A 110 g stepper motor sits on a plate that must stand off the end of a goniometer, to leave room for a shaft coupling 13 mm across. Two of these parts, 47 mm apart, carry the plate; the coupling's axis runs midway between them, 5 mm off their common line. The gap between the two faces is 24 mm. Both faces will have round recesses 1.5 mm deep, bored to suit whatever diameter you choose, and an M3 screw runs from the plate through to a thread in the goniometer. Motor and screw may be out of line by 0.1 mm at most. The motor's torque is 0.05 N·m, and people will turn its hand knob. Each stage has two such motors, which makes 240 parts a year.

Alignment decides this part, as the forces are small: 0.05 N·m over 47 mm is about 1 N on each post. The recesses locate the ends sideways, so the screw only has to pull. The length is 24 + 2 × 1.5 = 27 mm, and both posts of a pair must match, or the plate tips and takes the motor out of line.

A sleeve 8 mm across with a 3.4 mm bore leaves a 2.3 mm wall and a broad ring at each end for the clamped faces. Placed 24 mm from the coupling's axis, it stays 13.5 mm clear of the coupling.

I turn it from stainless 303 bar, which machines freely and needs only passivating. At 240 a year a plain sleeve, drilled and parted off, is quick work, and it has no threads to cut.

The part in CadQuery (millimetres):

```python
"""Post."""

import cadquery as cq

CLEARANCE = {2: 2.4, 2.5: 2.9, 3: 3.4, 4: 4.5, 5: 5.5, 6: 6.6}
POST_GAP = 24
POST_SINK = 1.5
POST_D = 8
POST_L = POST_GAP + 2 * POST_SINK

result = (
    cq.Workplane("XY")
    .circle(POST_D / 2)
    .circle(CLEARANCE[3] / 2)
    .extrude(POST_L)
)
```
